- Two upright bars, 160 mm apart, guide the slide that raises a furnace's crucible. This is one of them; 40 are needed a year.
- Datum: the top face of the foot plate. It has a socket of 25 mm bore, 4 mm deep, with an 11 mm hole on its axis.
- The head plate's underside must be held 489 mm above the datum. It has the same socket and hole, facing down.
- The slide is 80 mm high. It runs on bushes of 25 mm bore and 32 mm outside diameter, flush with its ends, their centres 55 mm apart.
- It travels 100 mm. At the top it stops against the head plate; at the bottom the bars must stop it.
- Load: an estimated 400 N, acting 104 mm in front of the two bars.
- Slow hand-driven motion in dry room air.

The slide needs 80 + 100 = 180 mm of running length below the head plate. So the bar is 24.96 mm thick from 309 mm upward, and 36 mm below that. The step is the lower stop. Being wider than the 32 mm bushes, it meets the slide's own steel as well.

The offset load gives 400 N x 104 mm / 2 = 20.8 N m for each bar. In the thinner part that is at most 20,800 / 1,527 mm³ = 14 MPa.

I turn it from C45 bright bar and grind the running length, because the bushes have only 0.04 mm of clearance there. A grinding wheel can't finish a sharp inner corner at the step: the radius that it leaves would catch the bushes before the slide meets the step. So the bar has a relief groove there, 0.3 mm deep and 2.5 mm wide, from 309 to 311.5 mm. The stress in the groove is 20,800 / 1,419 mm³ = 15 MPa.

The foot's spigot is 3.5 mm long in a 4 mm socket, so the wide shoulder sits on the plate and holds the bar square. The top end does touch its socket's floor, and so sets the head plate's height. Both ends are tapped M10 for screws through the plates.

The model, in build123d:

```python
"""Guide bar. Both ends sit in sockets; the upper shoulder is the slide's lower stop."""

from math import radians, tan
from build123d import *

RIGHT = Vector(1, 0, 0)
UP = Vector(0, 0, 1)
DOWN = -UP
ORIGIN = (0, 0, 0)
PITCH = {3: 0.5, 4: 0.7, 5: 0.8, 6: 1, 8: 1.25, 10: 1.5, 12: 1.75, 16: 2, 20: 2.5}
RUNNING = 0.04
DRILL_POINT = tan(radians(20))
ROD_D = 25
LIFT_RANGE = (-70, 30)
LIFT_WHEEL_Z = 598
JACK_H = 50
LIFT_PAD = 44
LIFT_PLATE = 20
BAR_SOCKET = 4
JACK_Z = LIFT_WHEEL_Z - JACK_H / 2
BAR_TOP = JACK_Z - LIFT_PLATE
BAR_FOOT = LIFT_PAD + LIFT_PLATE
SLIDE_H = 80
SLIDE_Z = BAR_TOP - SLIDE_H - LIFT_RANGE[1]
RELIEF_W, RELIEF_DEEP = 2.5, 0.3  # the groove at the step, where the grinding wheel runs out
STANDING = (Align.CENTER, Align.CENTER, Align.MIN)
CUT = Mode.SUBTRACT


def on(point, along=UP, across=None):
    """A place whose z points along, and whose x points across."""
    along = Vector(along).normalized()
    return Location(Plane(point, x_dir=across or (UP.cross(along) if abs(along.Z) < 0.999 else RIGHT), z_dir=along))


def boss(d, length, points=(ORIGIN,), along=UP, mode=Mode.ADD):
    with Locations(*[on(p, along) for p in points]):
        Cylinder(d / 2, length, align=STANDING, mode=mode)


def drill(d, depth, points=(ORIGIN,), along=UP):
    boss(d, depth, points, along, CUT)


def blind(d, depth, points=(ORIGIN,), along=UP):
    """A hole that ends in the drill's point."""
    drill(d, depth, points, along)
    with Locations(*[on(p, along) * Pos(0, 0, depth) for p in points]):
        Cone(d / 2, 0, DRILL_POINT * d / 2, align=STANDING, mode=CUT)


def thread_of(size):
    """Diameter and pitch; a plain number is a coarse metric thread."""
    return size if isinstance(size, tuple) else (size, PITCH[size])


def core_of(size):
    d, pitch = thread_of(size)
    return round(d - pitch + 0.01, 1) if d < 14 else round(2 * (d - pitch)) / 2


def tap_hole(size, depth, points=(ORIGIN,), along=UP, drilled=None):
    """A blind tapped hole; its core runs three pitches further, or as far as drilled."""
    d, pitch = thread_of(size)
    blind(core_of(size), drilled or depth + 3 * pitch, points, along)
    drill(d, depth, points, along)


def spin(profile, place=Location(), mode=Mode.ADD, arc=360):
    """Revolves (radius, height) points about the z of place."""
    with BuildSketch(Plane(place * Location(Plane.XZ))) as half:
        Polygon(*profile, align=None)
    revolve(half.sketch, Axis.Z.located(place), arc, mode=mode)


r, foot, stop, top = (ROD_D - RUNNING) / 2, 0.5 - BAR_SOCKET, SLIDE_Z + LIFT_RANGE[0] - BAR_FOOT, BAR_TOP + BAR_SOCKET - BAR_FOOT
with BuildPart() as bar:
    spin([(0, foot), (r - 0.5, foot), (r, foot + 0.5), (r, 0), (18, 0), (18, stop), (r - RELIEF_DEEP, stop), (r - RELIEF_DEEP, stop + RELIEF_W), (r, stop + RELIEF_W), (r, top - 1), (r - 0.5, top), (0, top)])
    tap_hole(10, 32, [(0, 0, foot)])
    tap_hole(10, 24, [(0, 0, top)], DOWN)

result = bar.part
```
